- Holds the bush for one of the two vertical guide rods that keep a pallet lift from moving sideways.
- Heights run from the lift plate's underside at its lowest working position. The plate rises 60 mm.
- The rod is 22 mm. Its bush is 25 mm outside and 20 mm long overall, with a 32 mm flange 1.5 mm thick on top.
- A steel bulkhead stands 20 mm from the rod's axis, with its top edge at -3 mm.
- The lift must meet a stop 2 mm beyond each end of its travel: the plate on the bush's flange below, and a 34 mm washer on the rod's end above. The rod's length will follow the block.
- Side load at the bush: 1,400 N in hard braking.
- Other linkage levels the plate, so the rod must be free to lean slightly.
- 400 a year.

This is a piece of 40 mm square S355 bar, sawn to 58 mm and welded to the bulkhead. With the bore in the middle, the bar's own half-width gives the 20 mm to the bulkhead, so no side needs machining.

The top face sits at -3.5 mm. With the 1.5 mm flange on it, the plate lands 2 mm below its working position. The underside is the stop for the rod's washer. The 58 mm length gives a long weld beside the bore.

A 25 mm bore runs right through, leaving 7.5 mm of wall. Only the short bush at the top touches the rod. Below it there is 1.5 mm all round, so the rod can lean. The bush sees 1,400/(22 x 20) = 3.2 MPa.

Both blocks are drilled and reamed in one set-up after welding, so heat cannot spoil their alignment. A 1 mm chamfer leads the bush in.

The part in build123d (millimetres):

```python
"""Guide block. Welded to a bulkhead; both are reamed in one set-up after that. One short bush lets the rod lean, so the links alone level the plate.
The origin is the middle of the block, 32.5 below the lift plate's underside at its lowest working position; z points up."""

from build123d import *

GUIDE_BUSH = (25, 32, 20)
GUIDE_BLOCK = (40, 40, 58)


def round_edges(part, d):
    return [e for e in part.edges().filter_by(GeomType.CIRCLE) if e.is_closed and abs(e.radius - d / 2) < 1e-4]


with BuildPart() as block:
    Box(*GUIDE_BLOCK)
    Hole(GUIDE_BUSH[0] / 2)
    chamfer([e for e in round_edges(block, GUIDE_BUSH[0]) if e.arc_center.Z > 0], 1)

result = block.part
```
